On the motor shaft of a robot joint, this part is the fixed side of a small friction brake: it turns with the shaft, and a spring presses the brake's washers against it with 400 N, or 498 N at most. Measured along the shaft from the rear bearing's inner ring, which is 34 mm across, the washers (32.2 mm bore, 42 mm outside) must seat at 4.74 mm and the next hub on the shaft at 10.5 mm, while a fixed cover with a 34 mm hole lies between 2.44 and 3.44 mm. The shaft is ground to 29.05 mm here, the brake slips at 1.5 N·m in a little oil, and 9,000 are needed a year.

Three things lie in a row on this shaft: bearing, brake and hub. A single sleeve can space them all, so I make it 10.5 mm long and give it a thin flange where the washers seat.

The sleeve is 32 mm outside. It centres the washers, clears the cover's hole by 1 mm and touches only the bearing's inner ring. The flange is 42 mm across, like the washers, and 0.8 mm thick, which leaves 0.5 mm to the cover. At 498 N it bends with 498 × 2.5 / (2π × 16) = 12.4 N·mm per mm, or about 116 MPa at its root. Steel C45 carries that; a soft aluminium flange would also wear under the washers.

It is turned from bar, and the 29 mm bore is finished to H6 so that the press fit holds without a key, for which the 1.5 mm wall has no room.

CAD program (build123d, mm):

```python
"""Large brake collar. Z runs along the shaft from bearing to hub; the face of the rear bearing's inner ring, where the sleeve starts, lies at z = 13.06."""

import math
from types import SimpleNamespace as Sizes
from build123d import *

UPPER_OFFSET = 135.85
GEAR_FLOAT = 0.06  # on the radius: the gear centres itself on the wave generator, which the bearings' seats may put 0.047 off the housing's axis
PILLAR = 13.5
LONG_POST = 30
LARGE_POST = 25
PLATE = 3.04
SPACER = 0.4
BOARD = 1.6
WHEEL = 1.8
FRICTION_WASHER = 0.46
BRAKE_SHIM = 0.3
READ_HEAD = (9, 15, 3.5)
READ_GAP = 1
DISC = 0.6
SHIELD_LIP = 1
SEAL_STOP = 1
MAGNET_HEIGHT = 6
WIRE_BUSH = Sizes(skirt=3.3, crown=1.7, mouth=1.5, play=0.02)  # on the axle, above it, radius of its mouth
LARGE_FACE = Sizes(r=57.5, circle=51, screws=10, thread=4, length=12, tapped=9, pilot=45, spigot=4, rim=3.5, lip=1.5, gap=5.5, hub=45, keyhole=8.7, twist=9, slide=55.1, stretch=0.6, align=180)


def module(**sizes):
    """A joint module. Its origin is where its axis meets the side port's; +Z is the cap, +X the port. Round sizes are radii unless named _d."""
    s = Sizes(**sizes)
    s.rim_top = -s.out + s.face.rim
    s.end = s.rim_top + s.face.gap
    s.grease_z = s.rim_top + 1.7
    s.gear_seat = s.gear + GEAR_FLOAT
    s.shoulder = s.spline_face + s.gear_length
    s.seal_floor = s.shoulder + s.seal_width
    s.front_bearing = s.seal_floor + SEAL_STOP
    s.floor = s.front_bearing + s.bearing_width
    s.pocket_floor = s.floor + 1.5
    s.stack_z = s.floor + s.stack_rise
    s.boss_top = min(s.floor, s.stack_z)  # the front bearing's boss stays under the head that bores the stator's seat
    s.rotor_seat = s.stack_z + s.rotor_recess
    s.rotor_seat_top = s.stack_z + s.stack - s.rotor_recess
    s.winding_top = s.stack_z + s.stack + s.end_turns
    s.winding_floor = s.floor - s.trough - s.winding_groove
    s.winding_roof = s.winding_top + 1
    s.shield_foot = s.winding_roof - s.winding_groove
    s.deck = s.shield_foot + s.shield_spigot
    s.shield_top = s.deck + s.shield
    s.preload_z = s.shield_top - SHIELD_LIP - s.preload_spring.height
    s.rear_bearing = s.preload_z - s.bearing_width
    s.brake_seat = s.shield_top + 1.3
    s.wheel_z = s.brake_seat + FRICTION_WASHER
    s.shim_z = s.wheel_z + WHEEL + FRICTION_WASHER
    s.brake_spring_z = s.shim_z + BRAKE_SHIM
    s.hub_z = s.brake_spring_z + s.brake_spring.height
    s.plate_z = s.shield_top + PILLAR
    s.disc_z = s.plate_z - READ_HEAD[2] - READ_GAP - DISC
    s.shaft_top = s.plate_z - 1.5
    s.board_z = s.plate_z + PLATE + SPACER
    s.board_top = s.board_z + BOARD
    s.axle_foot = -s.out - s.face.spigot + 1
    s.magnet_z = s.board_z - 0.2
    s.axle_step = s.magnet_z - 0.4
    s.axle_top = s.magnet_z + MAGNET_HEIGHT + WIRE_BUSH.skirt
    return s


_large = dict(
    name="Large", face=LARGE_FACE, port=LARGE_FACE, r=58, out=70, side=UPPER_OFFSET - 70, seam=47,
    cap_top=68, crown=44, crown_slope=3, post_circle=48, posts=((0, LONG_POST), (120, LARGE_POST), (240, LARGE_POST)),  # posts: angle, length
    dome=((0, 0), (0.09, 0.3), (0.21, 0.6), (0.38, 0.83), (0.65, 0.96), (1, 1)),  # from the cap's lip to its crown: share of the way in, share of the way up
    # size 25 hat-type strain wave gear
    gear_size=25, gear=55, gear_length=34, spline_face=-62, spline=42.5, spline_width=12, teeth=31.5, brim=3, outer_ring=19, cam_bore=14.5,
    gear_circle=51, gear_screws=12, gear_screw=30, output_circle=38.5, output_screws=16, output_screw=25, output_seat=-68, grease_circle=24,
    # motor, shaft and axle
    stator=42.5, stator_bore=31.5, rotor_bore=18, stack=23, stack_rise=-1, trough=5, end_turns=5.5, sleeve=46.5, lead_circle=37, lead_hole_d=8,
    winding_groove=2.5, rotor_recess=5,  # depths: the end windings reach into housing and end shield, and the rotor's hub clears the bearings
    shaft=15, shaft_bore=12, shaft_shoulder=16.6, shaft_collar=20, bearing=21, bearing_width=7, seal_section=3.5, seal_width=4,
    shield_spigot=3, shield=3.5, axle_d=22, axle_bore=9.46, magnet=13.5, magnet_bore=10.5,
    # press fits, on the radius; at their loosest the wave generator holds 30 N m and the encoder hub 900 N
    cam_press=0.018, hub_press=0.025, axle_press=0.018, shield_press=0.017,
    # wave springs: on the bearings against the gear's 120 N of thrust, and on an oiled brake (friction 0.1) of 1.5 N m, 151 N m at the joint
    waves=4, wave_wall=3.4, slip_torque=1.5,
    preload_spring=Sizes(turns=2, strip=0.46, free=3.51, height=2.44, newtons=232), brake_spring=Sizes(turns=3, strip=0.46, free=3.97, height=2.74, newtons=400),
    # brake, encoder and board
    collar=16, friction=21, shim=22.5, arms=4, arm_width=8, pin_circle=32, disc=26, head_circle=28.5, board=52, notch=(22, 43, 14),  # notch: angle, root, width
    sockets=dict(J1=(7, -22), J2=(21, 17), J3=(-23, -30), J4=(-14, 32), J5=(30, -27), J6=(36, -18), J7=(32, 16), J8=(-6, -22)),
    windows=dict(J1=(0, 0, 11, 6), J2=(0, 0, 11, 6), J3=(0, 0, 16, 6), J8=(-0.5, 0, 5, 7)),  # windows: x and y from the socket, length, width
    rated=108, peak=150)
LARGE = module(**_large)


def chamfered(corners):
    """The points of an outline whose corners are (r, z) or (r, z, chamfer)."""
    points = []
    for before, here, after in zip([corners[-1], *corners], corners, [*corners[1:], corners[0]]):
        if len(here) == 2:
            points.append(here)
            continue
        for other in (before, after):
            part = here[2] / math.dist(here[:2], other[:2])
            points.append((here[0] + (other[0] - here[0]) * part, here[1] + (other[1] - here[1]) * part))
    return points


def half_section(corners):
    with BuildSketch(Plane.XZ) as sketch:
        with BuildLine():
            Polyline(*chamfered(corners), close=True)
        make_face()
    return sketch.sketch


def brake_collar_section(s):
    foot, seat = s.rear_bearing + s.bearing_width, s.brake_seat
    return [(s.cam_bore, foot, 0.3), (s.collar, foot), (s.collar, seat - 0.8), (s.friction, seat - 0.8), (s.friction, seat),
            (s.collar, seat), (s.collar, s.hub_z, 0.3), (s.cam_bore, s.hub_z)]


s = LARGE
corners = brake_collar_section(s)

with BuildPart() as piece:
    revolve(half_section(corners), Axis.Z)

result = piece.part
```
